A track roller consists of two iron wheels side by side, and your part joins them into one. Take the roller's middle plane as datum.

The wheels' inner faces meet there. Each has a 54 mm bore, 22 mm deep, which then narrows to 46 mm. Each wheel has its own ball bearing, centred 36 mm out, while its tread is centred 44 mm out. The worst load is 4.4 kN on a single tread, when half the loaded vehicle stands on it. In a turn, the track pushes a wheel sideways with 0.7 kN at up to 75 mm radius. The wheels must stay in line and turn together at up to about 200 rpm. A fixed axle with a 30 mm collar runs through the middle, in grease. The joint is never taken apart. Yearly need: 600.

The bearings carry the weight, so this part only has to keep the wheels from tilting against each other. The tread stands 8 mm outside its bearing, and 4.4 kN there makes a moment of 35 N m. The side push adds up to 53 N m.

I turn the sleeve from C45 tube and blacken it. The outside is 54.08 mm, a press fit of 0.08 mm in both wheels, and it is turned in one chucking so that the two seats share an axis. Chamfers of 0.5 mm lead it in. At 43 mm long in 44 mm of room, it can't hold the wheels' faces apart.

The 42 mm bore clears the axle's collar by 6 mm all round and leaves a 6 mm wall. Bending stress is about 9 MPa, so the wall is there for a firm press fit rather than for strength.

The part in build123d (millimetres):

```python
"""Roller sleeve, along z from one end at z = 0; the roller's middle plane is at z = 21.5."""

from math import hypot
from build123d import *

EDGE = 0.5  # lead-in of turned edges
PRESS = 0.08  # the wheels are this much tight on the sleeve
SLEEVE_D = 54
SLEEVE_SEAT = 22
ROLLER_SLEEVE = [(SLEEVE_D + PRESS, 2 * SLEEVE_SEAT - 1)], [(42, 2 * SLEEVE_SEAT - 1)]


def length(rows):
    return sum(step for _, step in rows)


def contour(rows, way=1, start=0):
    """The corners (r, z) of a stepped outside (way 1) or bore (way -1), its edges chamfered."""
    points, z = [], start
    for k, (d, step) in enumerate(rows):
        steps = [way * (d - rows[j][0]) / 2 if 0 <= j < len(rows) else EDGE for j in (k - 1, k + 1)]
        near, far = [rise if rise < 2 * EDGE else EDGE for rise in steps]
        r = d / 2
        points += [(r - way * near, z), (r, z + near)] if near > 0 else [(r, z)]
        z += step
        points += [(r, z - far), (r - way * far, z)] if far > 0 else [(r, z)]
    return [p for p, q in zip(points, [None] + points) if q is None or hypot(p[0] - q[0], p[1] - q[1]) > 1e-6]


def half_section(outside, bore=None):
    """The half section of a turned piece along z from 0."""
    inner = contour(bore, -1)[::-1] if bore else [(0, length(outside)), (0, 0)]
    with BuildSketch(Plane.XZ) as section:
        Polygon(*contour(outside), *inner, align=None)
    return section.sketch


def turned(outside, bore=None):
    with BuildPart() as piece:
        revolve(half_section(outside, bore), Axis.Z)
    return piece.part


result = turned(*ROLLER_SLEEVE)
```
